- Upper plate of a small rope winch: it carries the motor and steadies the drum.
- From the drum's axis, with y toward the motor: four 16 mm posts with M6 threads at x = ±73, y = −62 and 217.
- Drum's upper bearing: 15 × 32 × 9 mm, entering from below.
- Motor: upright, at y = 112.9, adjustable 3 mm either way to tension a belt. It has an 80 mm square flange, a 70 mm pilot 3 mm high and four plain 6.6 mm holes on a 90 mm circle. Its pulley, 39 mm across, hangs below.
- A stop-button post with an M10 thread stands at (58, 160).
- Three M16 cable glands stand at y = 195, x = −24, 24 and 56.
- Two U-shaped sheet guards close all four sides. Their M4 screws enter the plate's long edges at mid-thickness, at y = −40, 40, 115 and 195.
- Used in rain; 12 a year.

Belt tension comes from moving the motor, so everything that belongs to the motor becomes a slot. A 12 mm aluminium plate, 170 × 305 mm, has depth for those slots and for a bearing seat; both are milled.

- The pilot runs in a 70.5 mm wide track, 3.5 mm deep, which guides the motor straight.
- A 44 mm slot lets the 39 mm pulley pass, so motor and pulley lift out together.
- The four bolt slots allow 6 mm of travel. Beneath them, 10.2 mm wide grooves hold the hexagon heads, so the nuts are tightened from above with one spanner.

The bearing seat is blind from below, leaving 2 mm of metal over its relief as a rain cover. Four M4 threads in each long edge take the guards. The post holes are plain, and the gland holes are threaded in the plate.

CAD program (build123d, mm):

```python
"""Winch top. The motor, with its 70 pilot and 90 bolt circle, slides to tension the belt; slots underneath keep its bolts' heads from turning.
The drum's axis stands at x = 0, y = 130, and z = 0 is the plate's underside."""

import math
from build123d import *

DOWN = (Align.CENTER, Align.CENTER, Align.MAX)
SHEAVE_S = 130
STATION_W = 170
STATION_T = 12
WINCH_OUT = 360
WINCH_FRONT = 55
WINCH_POSTS = [(x, s) for x in (-73, 73) for s in (WINCH_FRONT + 13, WINCH_OUT - 13)]
WINCH_RELIEF = (28, 1)
BELT_C = 112.93
MOTOR_S = SHEAVE_S + BELT_C
MOTOR_PILOT = 70
MOTOR_PCD = 90
MOTOR_SLOT, PILOT_DEPTH, PULLEY_SLOT, HEAD_SLOT = 6, 3.5, 44, (10.2, 4.5)
GUARD_SCREWS = (90, 170, 245, 325)
GLANDS = ((-24, 325), (24, 325), (56, 325))
STOP_AT = (58, 290)
BEARING = (15, 32, 9)  # 6002: bore, outside, width
WINCH_SEAT = 32.01
PITCH = {3: 0.5, 4: 0.7, 5: 0.8, 6: 1, 8: 1.25, 10: 1.5, 12: 1.75}
CLEAR = {3: 3.4, 4: 4.5, 5: 5.5, 6: 6.6, 8: 9, 10: 11}


def facing(point, way, across=None):
    """The place at a point whose z axis looks that way."""
    return Location(Plane(origin=point, z_dir=way, x_dir=across))


def circle_of(pcd, count, z=0, start=0):
    turns = [math.radians(start + k * 360 / count) for k in range(count)]
    return [(pcd / 2 * math.cos(t), pcd / 2 * math.sin(t), z) for t in turns]


def holes(places, d, depth):
    with Locations(*places):
        Cylinder(d / 2, depth, align=DOWN, mode=Mode.SUBTRACT)


def tapped(places, size, depth):
    """Blind metric threads, drilled three pitches deeper."""
    holes(places, size, depth)
    holes(places, size - PITCH[size], depth + 3 * PITCH[size])


def slab(size, at=(0, 0, 0), r=0, mode=Mode.ADD):
    """A block that stands on a point, with round upright corners if r is given."""
    with BuildSketch(Plane(origin=at), mode=Mode.PRIVATE) as plan:
        RectangleRounded(size[0], size[1], r) if r else Rectangle(size[0], size[1])
    extrude(plan.sketch, size[2], mode=mode)


def winch_seat(place):
    """Blind, so that the plate is the bearing's cover; the relief clears the inner ring."""
    holes([place], WINCH_SEAT, BEARING[2])
    holes([place], WINCH_RELIEF[0], BEARING[2] + WINCH_RELIEF[1])


MOTOR_HOLES = [(x, y) for x, y, _ in circle_of(MOTOR_PCD, 4, start=45)]

across, deep = HEAD_SLOT
with BuildPart() as top:
    slab((STATION_W, WINCH_OUT - WINCH_FRONT, STATION_T), (0, (WINCH_OUT + WINCH_FRONT) / 2, 0), 5)
    for places, width, length, low, high in (([(0, 0)], MOTOR_PILOT + 0.5, MOTOR_SLOT, STATION_T - PILOT_DEPTH, STATION_T), ([(0, 0)], PULLEY_SLOT, MOTOR_SLOT, 0, STATION_T),
                                             (MOTOR_HOLES, CLEAR[6], MOTOR_SLOT, 0, STATION_T), (MOTOR_HOLES, across, MOTOR_SLOT + 4, 0, deep)):
        with BuildSketch(Plane(origin=(0, MOTOR_S, low))):
            with Locations(*places):
                SlotCenterToCenter(length, width, rotation=90)
        extrude(amount=high - low, mode=Mode.SUBTRACT)
    holes([(x, y, STATION_T) for x, y in WINCH_POSTS], CLEAR[6], STATION_T)
    holes([(*STOP_AT, STATION_T)], CLEAR[10], STATION_T)
    holes([(x, s, STATION_T) for x, s in GLANDS], 16, STATION_T)  # M16 x 1.5, for the cable glands
    winch_seat(facing((0, SHEAVE_S, 0), (0, 0, -1)))
    tapped([facing((side * STATION_W / 2, s, STATION_T / 2), (side, 0, 0)) for side in (-1, 1) for s in GUARD_SCREWS], 4, 10)

result = top.part
```
